- Holds the sheet steel cover of a cart down on its base plate, at a straight stretch of side wall.
- Datum: y = 0 is the wall's inner face, y inward; z = 0 is the base plate's top.
- The wall is 1.5 mm steel and is powder coated together with this part.
- Base plate: aluminium, 6 mm thick, with an M4 thread at y = 23.
- The screw is driven from above, past a ledge inside the cover that reaches in to y = 18.5.
- The cover is lifted straight up past a frame tube whose face is at y = 31.
- The cover weighs about 11 kg and rests on eight such points.
- Indoor use; 800 a year.

Two neighbours set the length. The screw has to clear the ledge above, and the tip has to clear the frame when the cover comes off. A 29 mm tab passes the tube with 2 mm to spare. At y = 23 a 7.6 mm button head stays 0.7 mm clear of the ledge's edge.

Strength hardly matters, since each point carries about 14 N of the cover's weight. The width of 50 mm gives a long weld on the thin wall.

It is a flat S235 blank, laser-cut, 4 mm thick. With a 10 mm screw the thread then uses the full 6 mm of the plate. The 4.5 mm hole leaves a little play for the welded cover, and the inner corners are rounded to 6 mm.

CAD program (CadQuery, mm):

```python
"""Side tab."""

import cadquery as cq

TAB_W, TAB_L, TAB_T, TAB_HOLE = 50, 29, 4, 23  # the tabs pass the frame when the cover is lifted, and their screws stand clear of the ledge inside the cover
CLEAR = {3: 3.4, 4: 4.5, 5: 5.5, 6: 6.6, 8: 9}  # clearance holes, ISO 273

tab = (
    cq.Workplane("XY")
    .box(TAB_W, TAB_L, TAB_T, centered=(True, False, False))
    .edges("|Z and >Y")
    .fillet(6)
    .cut(cq.Workplane("XY").center(0, TAB_HOLE).circle(CLEAR[4] / 2).extrude(TAB_T))
)

result = tab
```
